Behind the right-hand door's 1.9 mm sheet, below the window, a 16-pole connector needs a firm seat. Distances are from the hinge axis and heights from the floor. The door's inner frame leaves 63 to 514 mm free, between a bar at 707 mm and the pane at 1,003 mm. M4 studs reach 14.1 mm out of the sheet: at 880 mm height, seven from 92 mm at a pitch of 68; at 842, five from 141 mm at a pitch of 86; at 800, at 136, 432 and 489 mm; at 768, at 185, 278 and 468 mm. The connector's two M4 screws sit at 293 and 389 mm, 790 mm high, and reach 5 mm past its flange. Plugs are pulled straight off by hand with up to 100 N. Forty are needed a year.

Thin door sheet would flex each time a plug is pulled, and it holds no useful thread. A flat plate clamped to it cures both.

I choose 7.94 mm 6061-T6. The connector's screws get their full 5 mm of thread and cannot touch the sheet behind. With a 5 mm locknut the stack is 12.9 mm, within the studs' 14.1 mm. In steel the plate would weigh nearly three times its 1.3 kg, all of it hanging on the door.

It measures 430 x 143 mm, from 80 to 510 mm and from 752 to 895 mm high. That takes in every stud and stays clear of frame, bar and pane. Eighteen 4.5 mm holes match the studs, so the 100 N pull is spread widely over the sheet.

Outline and corner radii of 3 mm are laser-cut, the holes are drilled and tapped in a jig, and the plate is powder-coated with its two threads plugged.

The part in CadQuery (millimetres):

```python
"""Backing plate. Distances from the hinge axis run along -X, heights from the floor along Z; Y points into the cabinet."""

import cadquery as cq

SHEET = 1.9
PLATE_8 = 7.94
CLEAR = {3: 3.4, 4: 4.5, 5: 5.5, 6: 6.6, 8: 9}


def grid(us, vs):
    return [(u, v) for u in us for v in vs]


DOOR_FACE = -10
DOOR_BACK = DOOR_FACE + SHEET
BACKING_X, BACKING_Z = (80, 510), (752, 895)
BACKING_STUDS = grid(range(92, 501, 68), [880]) + grid(range(141, 490, 86), [842]) + grid((136, 432, 489), [800]) + grid((185, 278, 468), [768])
DOOR_SOCKET, DOOR_SOCKET_SCREWS = (341, 778), (-48, 48)


def handed(hand, points):
    return [(hand * x, z) for x, z in points]


plate = (
    cq.Workplane("XZ", origin=(0, DOOR_BACK, 0))
    .moveTo(-sum(BACKING_X) / 2, sum(BACKING_Z) / 2)
    .rect(BACKING_X[1] - BACKING_X[0], BACKING_Z[1] - BACKING_Z[0])
    .extrude(-PLATE_8)
    .edges("|Y")
    .fillet(3)
    .pushPoints(handed(-1, BACKING_STUDS))
    .hole(CLEAR[4])
    .pushPoints([(u - DOOR_SOCKET[0], DOOR_SOCKET[1] + 12) for u in DOOR_SOCKET_SCREWS])
    .hole(4)  # tapped M4
)

result = plate
```
